A zoom camera looks out of a weatherproof pod on a robot's head, and two small lamps light what it reads. This part closes the pod's front. Datum: the centre of the pod's section.

- The pod is an extruded tube, 74 wide and 102 high, with 7 mm corners. Each end has four M2.5 threads, at ±32.2 sideways and ±46 up and down.
- A flat silicone gasket seals the joint. It covers the outer 3 mm of the section and its corners.
- The camera's lens is 46 across, on an axis 9 below the datum, and ends 1.4 behind the joint.
- A coated glass pane, 60 across and 3 thick, must be held and sealed in front of it, and must not fall out if its bond fails.
- Two spot lamps, 15 across, go above the pane.
- Rain, −5 to 60 °C, IP54.
- 150 a year.

The pane should go in from behind: if the bond lets go, the metal still keeps it from falling out. That asks for a pocket and a thin lip in one plate, so the part is milled from 7 mm aluminium 6061, the inside first, and coated white.

The pocket is 62 across and leaves a lip 1.2 thick round a 52 opening, so the pane has 4 mm to bear on all round. The opening is 6 wider than the lens and is chamfered outside to keep its edge out of the picture. At its widest the pocket stays 3 mm inside the gasket.

Two 15.1 holes at ±18 and 32 up take the lamps, with about 6 mm of metal left to the pocket.

The M2.5 heads sink 3 into 5.3 counterbores, and 4 of plate stays under them to press the gasket. The outer edge is rounded to 1.5.

The model, in build123d:

```python
"""Camera face, drawn flat with its outer face up: y is the pod's height, and z = 0 is the face that lies on the gasket."""

import functools
from build123d import *

CLEAR = {2.5: 2.9, 3: 3.4, 4: 4.5, 5: 5.5, 6: 6.6}
CAP_HEAD = {2.5: 4.5, 3: 5.5, 4: 7.0, 5: 8.5, 6: 10.0, 6.35: 9.5}
POD_WIDE = 74
POD_HIGH = 102
POD_R = 7
POD_PLATE = 7
POD_WALL = 3
POD_SCREWS = (64.4, 92)
POD_SINK_D, POD_SINK = 5.3, 3
WINDOW_Z = -9
WINDOW_D = 52
PANE_D = 60
PANE_LAND = 1.2
POD_LAMPS, POD_LAMP_D = [(-18, 32), (18, 32)], 15
CUT = Mode.SUBTRACT
UP = (0, 0, 1)
DOWN = (0, 0, -1)
SIDES = (1, -1)


def facing(way, points):
    """Places whose z axis points that way: out of a hole, or from a screw's tip to its head."""
    return [Plane(origin=p, z_dir=way).location for p in points]


def corners(across, along):
    return sorted({(x * across / 2, y * along / 2) for x in SIDES for y in SIDES})


def rod(diameter, start, way, length):
    return Solid.make_cylinder(diameter / 2, length, Plane(origin=start, z_dir=way))


def outline(points, plane=Plane.XY):
    """A sketch through (x, y) points. A third number rounds that corner; a negative one chamfers it."""
    area = sum(a[0] * b[1] - a[1] * b[0] for a, b in zip(points, [*points[1:], points[0]]))
    with BuildSketch(plane) as drawn:
        Polygon(*[p[:2] for p in (points if area > 0 else points[::-1])], align=None)
        for x, y, size in (p for p in points if len(p) > 2 and p[2]):
            corner = drawn.vertices().sort_by_distance((x, y, 0))[0]
            fillet(corner, size) if size > 0 else chamfer(corner, -size)
    return drawn.sketch


def oblong(x0, x1, y0, y1, radius=0, plane=Plane.XY):
    return outline([(x0, y0, radius), (x1, y0, radius), (x1, y1, radius), (x0, y1, radius)], plane)


def turned(profile):
    """An (r, z) outline revolved about z."""
    return Solid.revolve(outline(profile, Plane.XZ).face(), 360, Axis.Z)


@functools.cache
def plain_hole(diameter, depth):
    return rod(diameter, (0, 0, 0), DOWN, depth)


@functools.cache
def counterbore(thread, sunk, depth, wide=None):
    head = (wide or CAP_HEAD[thread] + 0.5) / 2
    return turned([(0, 0), (head, 0), (head, -sunk), (CLEAR[thread] / 2, -sunk), (CLEAR[thread] / 2, -depth), (0, -depth)])


def holes(tool, way, points):
    """Cuts the tool at each point of the part that is being built."""
    add([place * tool for place in facing(way, points)], mode=CUT)


def pod_outline(plane=Plane.XZ):
    return oblong(-POD_WIDE / 2, POD_WIDE / 2, -POD_HIGH / 2, POD_HIGH / 2, POD_R, plane)


edge = 1.5
window = True
lamps = POD_LAMPS

with BuildPart() as plate:
    extrude(pod_outline(Plane.XY), POD_PLATE)
    fillet(plate.faces().sort_by(Axis.Z)[-1].edges(), edge)
    holes(counterbore(2.5, POD_SINK, POD_PLATE, POD_SINK_D), UP, [(x, y, POD_PLATE) for x, y in corners(*POD_SCREWS)])
    if window:
        r, room, seat = WINDOW_D / 2, PANE_D / 2 + 1, POD_PLATE - PANE_LAND
        add(Pos(0, WINDOW_Z) * turned([(0, 0), (room, 0), (room, seat), (r, seat), (r, POD_PLATE - 0.8), (r + 0.8, POD_PLATE), (0, POD_PLATE)]), mode=CUT)
    else:
        extrude(oblong(-28, 28, -42, 42, 6), POD_PLATE - POD_WALL, mode=CUT)
    if lamps:
        holes(plain_hole(POD_LAMP_D + 0.1, POD_PLATE), UP, [(x, y, POD_PLATE) for x, y in lamps])

result = plate.part
```
